- The inner link of a horizontal palletizing arm.
- Datum: x from the shoulder axis, along the arm.
- A solid root block, made to suit this link's section, is welded on at x = 85.
- Elbow joint below, axis at x = 950: a 70 mm spigot and eight M8 screws on a 144 mm circle, at 11.25° and 33.75° on each side of the link's centre line, fore and aft. The link may run on to x = 1,050.
- Elbow motor above, axis at x = 640, sliding 10 mm. A belt inside the link joins its pulley (46 mm over the flanges) to one at x = 950 (62 mm).
- Cables and hoses share the inside.
- Load: 1,040 N m and 1,210 N at the elbow, about 2,300 N m at the root. In an emergency stop a 50 mm crush buffer, which folds by 40 mm, meets either side at x = 165 and bends the link sideways with 5.9 kN m.
- Sag counts more than strength, and so does weight.
- 200 a year.

With belt and harness inside, a closed tube is the natural shape. I choose 130 × 60 × 10 mm in S355: 40 mm of height inside for pulleys and lines, and its 130 mm width in line with the emergency stop, which makes 5.9 kN m / 90 cm³ = 66 MPa.

Downward, the root sees 2,300 N m / 54 cm³ = 43 MPa. The opening over the elbow pulley, 94 × 76 mm, takes most of the top wall, yet there the moment is down to 1,100 N m and the stress is about 42 MPa. Aluminium would sag three times as far.

The tube is sawn to 962 mm, and its openings are milled: a 60 × 52 mm slot for the sliding motor pulley, one below it to lift the belt on, and holes for cables. The elbow's seat and the threads wait until welding is done. The 10 mm wall holds them without inserts.

The oval opening in the side, at x = 250, is placed by the emergency stop. The stop's buffer bears on that side up to x = 190, and to about x = 210 as it folds and the link swings on. The opening's cover is 60 mm long and begins at x = 220, which leaves 10 mm. With the opening at x = 215 the cover would begin at x = 185, and the buffer would land on it and a screw head.

The model, in CadQuery:

```python
"""Upper arm."""

import math
import cadquery as cq

PITCH = {3: 0.5, 4: 0.7, 5: 0.8, 6: 1, 8: 1.25, 10: 1.5, 12: 1.75, 16: 2, 20: 2.5}
CLEAR = {3: 3.4, 4: 4.5, 5: 5.5, 6: 6.6, 8: 9, 10: 11, 12: 13.5, 20: 22}
TAP_DRILL = {3: 2.5, 4: 3.3, 5: 4.2, 6: 5, 8: 6.8, 10: 8.5, 12: 10.2, 16: 14, 20: 17.5}
LEAD_IN = 0.5
DRILL_POINT = 0.3


def polar(r, angle):
    return r * math.cos(math.radians(angle)), r * math.sin(math.radians(angle))


def circle(d, count, first=0):
    return [polar(d / 2, first + 360 * k / count) for k in range(count)]


def corners(x, y, centre=(0, 0)):
    return [(centre[0] + i * x, centre[1] + j * y) for i in (1, -1) for j in (1, -1)]


UPPER_ARM = 950
ARM_W = 130
ARM_H = 60
ARM_R = 15
ARM_WALL = 10
ARM_ROOM, END_SCREW_Y = ARM_H - 2 * ARM_WALL, (ARM_W - ARM_WALL) / 2
SHOULDER_ROOT = (-90, 85)
UPPER_ENDS = (SHOULDER_ROOT[1], 1047)
PLUG_SCREW_X = 120
OVAL_X = 250  # its 60 mm cover begins at 220, clear of the stop's buffer, which reaches 210 as it folds
OVAL_OPENING = (32, 20)
OVAL_SCREW = 23
AIR_ELBOWS = [(350, 37), (350, -37)]
CABLE_HOLE = (506, 45)
ELBOW_COVER_X = 923
COVER_SCREW = (112.5, 16)
BELT_SPAN = 310
ELBOW_MOTOR_X = UPPER_ARM - BELT_SPAN
MOTOR_PLATE_SCREWS = corners(70, 38, (ELBOW_MOTOR_X, 0))
MOTOR_SLOT = (60, 52)
PULLEY_WINDOW = (896, 990, 76)
ACCESS_X = 662
ACCESS_WINDOW = (84, 50)
ACCESS_SCREW = 50
BELT_GUARD_SCREWS = [(740, 0), (775, 0)]
RISER_AT, RISER_SLOT = (842, 35.5), (32, 12)  # the harness leaves the tube on each side of the belt guard
LID_SCREWS = [(996, 20), (996, -20)]
CONNECTOR_X = 898
CONNECTOR_SCREWS = [(-11, 31), (-11, -31)]
RING_BOSS = (70, 41)
ELBOW_CIRCLE = 144
RING_SCREWS = [(UPPER_ARM + x, y) for x, y in circle(ELBOW_CIRCLE, 16, 360 / 32) if abs(y) < ARM_W / 2 - ARM_R]
COVER_SCREWS = corners(*COVER_SCREW, (ELBOW_COVER_X, 0))
LID_FIXINGS = [(CONNECTOR_X + x, y) for x, y in CONNECTOR_SCREWS]


def arm_section(width, height, radius):
    return (
        cq.Workplane("XY", origin=(UPPER_ENDS[0], 0, -ARM_H / 2))
        .box(UPPER_ENDS[1] - UPPER_ENDS[0], width, height, centered=(False, True, True))
        .edges("|X")
        .fillet(radius)
    )


piece = arm_section(ARM_W, ARM_H, ARM_R).cut(
    arm_section(ARM_W - 2 * ARM_WALL, ARM_ROOM, ARM_R - ARM_WALL)
)

# Underside: the ring's seat with its lead-in, the access window and the screws
piece = (
    piece.copyWorkplane(cq.Workplane("XY", origin=(0, 0, -ARM_H)))
    .pushPoints([(UPPER_ARM, 0)]).circle(RING_BOSS[0] / 2).cutBlind(ARM_WALL)
    .faces("<Z").edges("%CIRCLE").chamfer(LEAD_IN)
    .pushPoints([(ACCESS_X, 0)]).slot2D(*ACCESS_WINDOW).cutBlind(ARM_WALL)
    .pushPoints(RING_SCREWS).circle(8 / 2).cutBlind(ARM_WALL)
    .pushPoints([(ACCESS_X + s * ACCESS_SCREW, 0) for s in (1, -1)]).circle(4 / 2).cutBlind(ARM_WALL)
    .pushPoints([(CABLE_HOLE[0], 0)]).circle(5 / 2).cutBlind(ARM_WALL)
    .pushPoints(BELT_GUARD_SCREWS).circle(CLEAR[3] / 2).cutBlind(ARM_WALL)
)

# Top: openings for the cables, the motor and the belt, and the screws
pulley_window = (
    cq.Workplane("XY", origin=(sum(PULLEY_WINDOW[:2]) / 2, 0, -ARM_WALL))
    .box(PULLEY_WINDOW[1] - PULLEY_WINDOW[0], PULLEY_WINDOW[2], ARM_WALL, centered=(True, True, False))
    .edges("|Z")
    .fillet(20)
)
piece = (
    piece.cut(pulley_window)
    .copyWorkplane(cq.Workplane("XY"))
    .pushPoints([(CABLE_HOLE[0], 0)]).circle(CABLE_HOLE[1] / 2).cutBlind(-ARM_WALL)
    .pushPoints([(ELBOW_MOTOR_X, 0)]).slot2D(*MOTOR_SLOT).cutBlind(-ARM_WALL)
    .pushPoints([(RISER_AT[0], s * RISER_AT[1]) for s in (1, -1)]).slot2D(*RISER_SLOT).cutBlind(-ARM_WALL)
    .pushPoints([(PLUG_SCREW_X, 0)]).circle(6 / 2).cutBlind(-ARM_WALL)
    .pushPoints(AIR_ELBOWS).circle(12 / 2).cutBlind(-ARM_WALL)
    .pushPoints(MOTOR_PLATE_SCREWS).circle(8 / 2).cutBlind(-ARM_WALL)
    .pushPoints(COVER_SCREWS + LID_SCREWS + LID_FIXINGS).circle(4 / 2).cutBlind(-ARM_WALL)
)

# Side: the oval opening and its cover's screws
piece = (
    piece.copyWorkplane(cq.Workplane("XZ", origin=(0, -ARM_W / 2, -ARM_H / 2)))
    .pushPoints([(OVAL_X, 0)]).slot2D(*OVAL_OPENING).cutBlind(-ARM_WALL)
    .pushPoints([(OVAL_X + s * OVAL_SCREW, 0) for s in (1, -1)]).circle(4 / 2).cutBlind(-ARM_WALL)
)

# Blind M4 taps in the elbow end
tap_depth = 10
drill_r, drill_depth = TAP_DRILL[4] / 2, tap_depth + 2 * PITCH[4]
end_tap = (
    cq.Workplane("XY", origin=(UPPER_ENDS[1], END_SCREW_Y, -ARM_H / 2))
    .polyline([
        (0, 0),
        (0, 4 / 2),
        (-tap_depth, 4 / 2),
        (-tap_depth, drill_r),
        (-drill_depth, drill_r),
        (-drill_depth - DRILL_POINT * TAP_DRILL[4], 0),
    ])
    .close()
    .revolve(360, (0, 0), (1, 0))
)

result = piece.cut(end_tap).cut(end_tap.mirror("XZ"))
```
